This piece joins a robot's upper arm to its shoulder joint; 250 a year. It carries up to 1,280 N·m in bending when the joint's brake sets, and its weight rides on the arm.

Datum: the face of the joint's branch, along the arm. The branch is Ø170 outside, with a Ø154 bore 20 mm deep. Twelve holes for M6 countersunk screws lie evenly round it, 12 mm behind the face, and six Ø8.1 holes for coiled pins lie between them.

On the other side comes the arm tube's flange: Ø126, 14 mm thick, with a Ø95 pilot 3 mm long and twelve M6 × 25 screws on a Ø112 circle. Its outer face lies 30 mm from the datum. Cables pass through the middle and need Ø60. The arm is splashed now and then, and no water may get in along the flange's screws.

Two round interfaces on one axis make this a turned part. I start from thick 6061-T6 tube, which saves boring out the middle, and drill the holes in a jig before painting.

A Ø153.9 spigot enters the branch with 0.1 mm of play. Its wall is 8.5 mm thick and takes the twelve M6 threads and six Ø8.1 pin holes. If the pins alone held the moment, the worst would carry 4 × 1,280/(6 × 0.154) = 5.5 kN.

The tube's flange sits 6 mm deep in a recess on the outer side, centred by a Ø95 bore that also clears the cables. Each of its screws sees at most 4 × 1,280/(12 × 0.112) = 3.8 kN. They end blind in 19 mm of metal: 15.5 mm drilled, 3.5 mm left, so no water follows them. Outside, the piece narrows from Ø170 to Ø129.

CAD program (CadQuery, mm):

```python
"""Shoulder end. A flared end of the upper arm: its spigot enters a branch, and the tube's flange is screwed into a recess in its face."""

import cadquery as cq

LEAD = 0.5  # lead-in chamfer


class Module:
    """One size of joint. Its axis is z, from the housing's front face toward the cap; the branch points along +x.
    A screw is (thread, length, count)."""

    def __init__(self, name, d, spigot_d, spigot_play, spigot_l, radial, radial_z, pins, recess_d):
        self.name, self.d = name, d
        self.spigot_d, self.spigot_play, self.spigot_l = spigot_d, spigot_play, spigot_l
        self.radial, self.radial_z, self.pins = radial, radial_z, pins
        self.recess_d = recess_d


LARGE = Module(  # J1 and J2
    "Large", d=170, spigot_d=154, spigot_play=0.1, spigot_l=20, radial=(6, 16, 12), radial_z=12, pins=6, recess_d=137)
RADIAL_PIN = (8, 16)
PIN_ROOM = 0.1


class Tube:
    """A link's tube, the lap over which it is bonded, and its bolted flange."""

    def __init__(self, d, wall, lap, flange_t, screw):
        self.d, self.wall, self.lap, self.flange_t, self.screw = d, wall, lap, flange_t, screw


UPPER_TUBE = Tube(d=95, wall=5, lap=90, flange_t=14, screw=(6, 25, 12))
UPPER_FLARE = 30
TUBE_FLANGE_H, TUBE_FLANGE_RIM, END_COLLAR = 8, 15.5, 12  # the bolted flanges at shoulder, elbow and forearm root, as far as they stand out
END_FLOOR = 19  # in which their screws end blind
PITCH = {6: 1}


def radial_holes(s, d, count, start):
    """Cutters through the spigot's wall, from just outside it."""
    depth = (s.spigot_d - s.recess_d) / 2 + 1
    hole = cq.Solid.makeCylinder(d / 2, depth, cq.Vector(0, 0, -s.radial_z), cq.Vector(-1, 0, 0))
    return (
        cq.Workplane("XY")
        .polarArray((s.spigot_d + 1) / 2, start, 360, count)
        .eachpoint(lambda loc: hole.moved(loc), True)
    )


def radial_screws(s):
    """The screws round a mouth; their heads lie under a silicone band stretched round the branch."""
    return radial_holes(s, s.radial[0], s.radial[2], 180 / s.radial[2])


def radial_pins(s):
    """The spring pins between those screws, which take moment and torque without play: at most 5.5 kN each when the joint's brake sets, of the 19 that shear one."""
    return radial_holes(s, RADIAL_PIN[0] + PIN_ROOM, s.pins, 360 / s.radial[2])


def tube_screws(tube, z, d, depth):
    return (
        cq.Workplane("XY", origin=(0, 0, z))
        .polarArray((tube.d + TUBE_FLANGE_RIM + 1.5) / 2, 180 / tube.screw[2], 360, tube.screw[2])
        .circle(d / 2)
        .extrude(-depth)
    )


s = LARGE

tube, face = UPPER_TUBE, UPPER_FLARE - TUBE_FLANGE_H
rim, seat = tube.d + 2 * TUBE_FLANGE_RIM, UPPER_FLARE - tube.flange_t
floor = seat - END_FLOOR
front = 0.3 - s.spigot_l
spigot_r = (s.spigot_d - s.spigot_play) / 2

body = (
    cq.Workplane("XZ")
    .polyline([
        (s.recess_d / 2, front),
        (spigot_r - LEAD, front),
        (spigot_r, front + LEAD),
        (spigot_r, 0),
        (s.d / 2, 0),
        (s.d / 2, END_COLLAR),
        ((rim + 3) / 2, face),
        ((rim + 0.5) / 2, face),
        ((rim + 0.5) / 2, seat),
        (tube.d / 2 + LEAD, seat),
        (tube.d / 2, seat - LEAD),
        (tube.d / 2, floor),
        (s.recess_d / 2, floor),
    ])
    .close()
    .revolve(360, (0, 0, 0), (0, 1, 0))
)
body = (
    body.edges("%CIRCLE")
    .filter(lambda e: abs(e.Center().z - END_COLLAR) < 0.01)
    .fillet(3)
)
body = (
    body.edges("%CIRCLE")
    .filter(lambda e: abs(e.Center().z - floor) < 0.01 and e.radius() > tube.d / 2 + 1)
    .fillet(2)
)

body = body.cut(radial_screws(s)).cut(radial_pins(s))

m = tube.screw[0]
depth = tube.screw[1] - tube.flange_t + 1.5
result = (
    body
    .cut(tube_screws(tube, seat, m, depth))
    .cut(tube_screws(tube, seat, m - PITCH[m], depth + 3 * PITCH[m]))
)
```
